Between two acetal gears in a model-aircraft servo sits a reduction gear that turns freely on a fixed steel pin, 1.0 mm across. Datum: its underside on the pin's axis, z up. Sizes in mm.

- Driven by: 9 teeth, module 0.3, shift +0.55, tip 3.6, axis 6.0 away, z −0.35 to 1.85.
- Drives: 23 teeth, module 0.4, shift −0.2, tip 9.6, on that same axis, z 1.95 to 5.55.
- Below: another gear's end face, 3.1 across, at z 0.
- Above: a fixed boss at z 5.8.
- Housing: radius 4.95 round the pin up to z 3.0, then 2.1 on the side away from the two gears.

Pressure angle 20°. Torque at stall is 51 mN m, a third of that lasting, at up to 300 rpm, greased, in dry or damp air. Yearly need: 200,000.

Both meshes share the 6.0 mm centres, so the counts follow: 40 − 9 = 31 teeth on the wheel and 30 − 23 = 7 on the pinion. The shifts mirror those of the mating gears.

The wheel is the weak point. It carries 51 mN m / 4.65 mm = 11 N on teeth thinned by the shift. With a 1.6 mm face I estimate 88 MPa at the roots, to be tested. Acetal stands about 65 MPa and glass-filled nylon about 110, so the gear is PA6-GF30, which also differs from both mates.

Wheel, pinion and bore are moulded in one half of the tool, so they stay concentric. The 1.03 mm bore runs freely on the pin and leaves 0.57 mm of wall under the pinion's roots. At 5.65 mm tall the gear keeps 0.15 mm of end play. Three pockets, 0.2 mm deep, sink the gate marks outside the 3.1 mm running face.

The model, in CadQuery:

```python
"""Third gear."""

import math
import cadquery as cq

roof = 0.95
cover_h = 2.5
middle_h = 13.5
tower_h = 8.5
lead_in = 0.3
seam_z = cover_h + middle_h
well_depth = 1.6  # the gear deck lies this far under the upper seam
deck_z = seam_z - well_depth
boss_h = 0.8
thrust_h = 0.15
stages = [(0.2, 9, 47), (0.2, 13, 47), (0.3, 9, 31), (0.4, 7, 23)]
mesh_ways = [90, 90, 270, 90]  # from each pinion to its wheel
pressure_angle = 20
shifts = [0.6, 0, 0.55, 0.2]  # pinions out and wheels in, in modules
pinion_tips, wheel_tips = [2.4, 3.1, 3.6, 3.8], [9.66, 9.72, 9.56, 9.58]  # diameters
backlashes = [0.04, 0.03, 0.025, 0.025]  # off the wheels' teeth; the running play adds about 0.03
pinion_roots = [1.42, 2.16, 2.32, 2.18]  # diameters
root_round = 0.4  # in modules
wheel_clearance = 0.065  # under the pinions' tips
swells = [0.01, 0, 0, 0]  # the unfilled nylon wheel is moulded this share small, and grows as it takes up water
faces = [0.7, 1.0, 1.6, 3.6]  # wheel widths
wheel_gap = 0.35
end_play = 0.15
run_fit, bore_chamfer = 0.03, 0.15
gates, gate_r, gate_pocket_d, gate_pocket_depth = 3, 2.3, 1.4, 0.2
first_z = deck_z + thrust_h
second_z = first_z + faces[0] + wheel_gap
third_z = second_z + faces[1] + wheel_gap
tower_ceiling = tower_h - roof
thrust_z = seam_z + tower_ceiling - boss_h - end_play  # top of both gear stacks
centres = [module * (pinion + wheel) / 2 for module, pinion, wheel in stages]
pin_d = 1.0


def polar(r, angle):
    return r * math.cos(math.radians(angle)), r * math.sin(math.radians(angle))


def funnel(d, size=lead_in):
    """The lead-in at the mouth of a hole that runs along +z."""
    return cq.Solid.makeCone(d / 2 + size, d / 2, size)


def involute_teeth(module, teeth, profile_shift, backlash, tip_r, root_r, phase):
    """A spur gear's outline with fully rounded roots, and the middle of one tooth at the angle phase."""
    alpha = math.radians(pressure_angle)
    pitch_r = module * teeth / 2
    base_r = pitch_r * math.cos(alpha)
    thickness = module * (math.pi / 2 + 2 * profile_shift * math.tan(alpha)) - backlash

    def half_angle(r):
        roll = math.acos(min(base_r / r, 1))
        return math.degrees(thickness / (2 * pitch_r) + math.tan(alpha) - alpha - math.tan(roll) + roll)

    start_r = max(root_r + root_round * module, base_r)
    radii = [start_r + (tip_r - start_r) * k / 4 for k in range(5)]
    half_gap = 180 / teeth - half_angle(start_r)
    outline = cq.Workplane("XY").moveTo(*polar(start_r, phase - half_angle(start_r)))
    for k in range(teeth):
        middle = phase + k * 360 / teeth
        rising = [polar(r, middle - half_angle(r)) for r in radii]
        falling = [polar(r, middle + half_angle(r)) for r in reversed(radii)]
        root = [
            polar(start_r - (start_r - root_r) * down, middle + 180 / teeth - half_gap * across)
            for across, down in (polar(1, a) for a in range(0, 181, 30))
        ]
        outline = (
            outline.spline(rising[1:], includeCurrent=True)
            .threePointArc(polar(tip_r, middle), falling[0])
            .spline(falling[1:], includeCurrent=True)
            .spline(root[1:], includeCurrent=True)
        )
    return outline.close()


def pinion_teeth(stage):
    module, teeth, _ = stages[stage]
    return involute_teeth(module, teeth, shifts[stage], 0, pinion_tips[stage] / 2, pinion_roots[stage] / 2, mesh_ways[stage])


def wheel_teeth(stage):
    module, _, teeth = stages[stage]
    root_r = centres[stage] - pinion_tips[stage] / 2 - wheel_clearance
    dry = 1 - swells[stage]
    return involute_teeth(dry * module, teeth, -shifts[stage], backlashes[stage], dry * wheel_tips[stage] / 2, dry * root_r, mesh_ways[stage] + 180 + 180 / teeth)


stage = 2
height = thrust_z - third_z
shaft_d = pin_d

gear = wheel_teeth(stage).extrude(faces[stage])
gear = gear.union(pinion_teeth(stage + 1).extrude(height))
gear = gear.cut(cq.Workplane("XY").circle((shaft_d + run_fit) / 2).extrude(height))
gear = gear.cut(cq.Workplane(obj=funnel(shaft_d + run_fit, bore_chamfer)))

# Pockets that sink the gate marks under the running face
gear = gear.cut(
    cq.Workplane("XY")
    .polarArray(gate_r, 0, 360, gates)
    .circle(gate_pocket_d / 2)
    .extrude(gate_pocket_depth)
)

result = gear
```
